An armrest on a power chair is locked by a small sprung plunger on the back of its post. Its bare knob, 10 mm in diameter and 7.9 mm long, is too small for weak or gloved fingers. Give it a grip that anyone can find and pull.

The pull is straight out along the plunger's axis, 5 mm, and the spring returns it. The knob starts 4.1 mm off the post's face, above a fixed collar 10 mm in diameter and 4 mm high, which the grip must not foul. The post is 25 mm wide across the chair, and the grip should stay within that so clothing doesn't catch. There is free space behind the post. Attendants must see at a glance what to pull. We need 400 a year, two for each chair.

The fingers need something to close on, so the grip stands 33 mm out from the knob's base, with a section of 14 × 18 mm. The 14 mm lies across the chair, well inside the post's 25 mm. It leans 2 mm towards its tip, which is fully rounded, and a 2 mm radius softens the long edges. The lean is no greater because the plunger's round pin can turn, and the grip with it: with a lean of 4 mm the tip would reach 14.1 mm from the axis, 1.6 mm past the post's side. With 2 mm it stays within 12.3 mm at any turn.

A blind hole, 10.2 mm wide and 7.9 mm deep, takes the knob over its whole length with 0.1 mm all round for glue. The thinnest wall beside it is 1.9 mm. The base ends where the knob begins, so the fixed collar stays clear when the plunger springs back.

It is sintered in nylon: small, tough, and many fit in one build, so 400 a year need no mould. Yellow marks it as the thing to pull.

The model, in CadQuery:

```python
"""Release lever."""

import math
import cadquery as cq


def heading(a, b):
    return math.degrees(math.atan2(b[1] - a[1], b[0] - a[0]))


def oval(a, b, width):
    return (
        cq.Workplane("XZ")
        .center((a[0] + b[0]) / 2, (a[1] + b[1]) / 2)
        .slot2D(math.dist(a, b) + width, width, heading(a, b))
    )


def make_lever():
    """The grip on the plunger's knob: pulled to the rear, it frees the armrest.
    z = 0 is the knob's base, 4.1 off the post; Z points out along the pull, and X up the post."""
    above_base = cq.Workplane("XY").box(40, 40, 40, centered=(True, True, False))
    return (
        oval((0, 0), (2, 24), 18)  # with this lean it stays within the post's width at any turn
        .extrude(7, both=True)
        .intersect(above_base)
        .faces("<Y or >Y")
        .edges("not <Z")
        .fillet(2)
        .cut(cq.Workplane("XY").circle(10.2 / 2).extrude(7.9))
    )


result = make_lever()
```
